The shaft of a small stepper motor carries a ring magnet between two steel cores and drives a clamped pulley. All positions are from the front tip.

- Pulley: Ø5 +0/−0.008 mm over the first 24 mm.
- 625 bearings, bore 5 mm, pressed on at 26.05 to 31.05 and 49.75 to 54.75 mm.
- Cores, bore 5.2 mm (−0.01/+0.03), at 32.05 to 39.75 and 41.05 to 48.75 mm, one pressed on from each end. Each passes 0.11 N·m.
- Magnet, bore 5.5 mm, between the cores; it goes on from the rear. It must not be short-circuited.
- Spacers, bore 5.3 mm, between cores and bearings.
- The motor's back is at 57 mm; stay inside it.
- Belt pull 28 N at 4 mm.
- The cores' teeth are ground true to the bearings after pressing.
- 500,000 a year.

Magnetic steel would short the ring it passes through, so I use 303 stainless, which also turns freely from bar.

The belt bends the shaft most at the front bearing's centre: 28 N × 24.55 mm = 687 N·mm, or 56 MPa in 5 mm. That is low for this steel.

The pulley end is ground to 5 mm. From 26.05 mm it grows to 5.006 mm for the bearings' press fit, and between them to 5.2 mm for the cores, with 0.6 mm cones as lead-ins. A plain press fit would need a closely finished core bore. Instead each core grips a 4 mm knurl, 5.24 mm over its crests, which bites into a bore left as stamped. Its share of torque is only 0.65 MPa of shear there. The magnet still slides over the knurl.

Centre holes at both ends let the teeth be ground on the shaft's own axis. It ends at 55.5 mm, inside the motor.

CAD program (OpenSCAD, mm):

```openscad
// Shaft. z = 0 is the tip. Each core goes on from its own end and is pressed onto its own knurl.

$fn = 96;

SHAFT_D = 5;
SHAFT_OUT = 24;
FRONT_T = 8;
SHEET = 0.35;
STATOR_SHEETS = 48;
STACK = SHEET * STATOR_SHEETS;
CORE_SHEETS = 22;
MAGNET_T = 1.3;
CORE_SEAT_D = 5.2;  // the cores' bores have the seat's size
SEAT_LEAD = 0.6;
SHAFT_L = 55.5;
KNURL_D = 5.24;  // a straight knurl under each core, over its crests
KNURL_L = 4;
BEARING_SEAT_D = 5.006;  // 5 k5 for the 625 bearings
SPACER_T = 1;
TIP_CHAMFER = 0.4;
CENTRE_D = 2.65;  // DIN 332 A 1.25
CENTRE_PILOT_D = 1.25;
CENTRE_DEPTH = 2.8;
CORE_T = SHEET * CORE_SHEETS;
ROTOR_L = 2 * CORE_T + MAGNET_T;
ROTOR_INSET = (STACK - ROTOR_L) / 2;
CORE_SEAT_Z = SHAFT_OUT + FRONT_T + ROTOR_INSET;
SEAT_END = CORE_SEAT_Z + ROTOR_L;
KNURLS = [CORE_SEAT_Z + CORE_T / 2, SEAT_END - CORE_T / 2];
BEARING_W = 5;
BEARING_Z = SPACER_T - ROTOR_INSET;
FRONT_FLOOR = BEARING_Z + BEARING_W;
BEARING_SEAT_Z = SHAFT_OUT + FRONT_T - FRONT_FLOOR;
eps = 0.01;

module turned(points) {
    rotate_extrude() polygon(points);
}

// centre hole, from z = 0 upwards
module centre() {
    sink = (CENTRE_D - CENTRE_PILOT_D) / 2 / tan(60 / 2);
    turned([
        [0, -eps],
        [CENTRE_D / 2, -eps],
        [CENTRE_D / 2, 0],
        [CENTRE_PILOT_D / 2, sink],
        [CENTRE_PILOT_D / 2, CENTRE_DEPTH],
        [0, CENTRE_DEPTH]
    ]);
}

difference() {
    turned(concat(
        [
            [0, 0],
            [SHAFT_D / 2 - TIP_CHAMFER, 0],
            [SHAFT_D / 2, TIP_CHAMFER],
            [SHAFT_D / 2, BEARING_SEAT_Z],
            [BEARING_SEAT_D / 2, BEARING_SEAT_Z],
            [BEARING_SEAT_D / 2, CORE_SEAT_Z - SEAT_LEAD],
            [CORE_SEAT_D / 2, CORE_SEAT_Z]
        ],
        [
            for (z = KNURLS)  // the knurls are drawn plain
                for (p = [
                    [CORE_SEAT_D / 2, z - KNURL_L / 2],
                    [KNURL_D / 2, z - KNURL_L / 2],
                    [KNURL_D / 2, z + KNURL_L / 2],
                    [CORE_SEAT_D / 2, z + KNURL_L / 2]
                ]) p
        ],
        [
            [CORE_SEAT_D / 2, SEAT_END],
            [BEARING_SEAT_D / 2, SEAT_END + SEAT_LEAD],
            [BEARING_SEAT_D / 2, SHAFT_L - TIP_CHAMFER],
            [BEARING_SEAT_D / 2 - TIP_CHAMFER, SHAFT_L],
            [0, SHAFT_L]
        ]
    ));
    centre();
    translate([0, 0, SHAFT_L]) mirror([0, 0, 1]) centre();
}
```
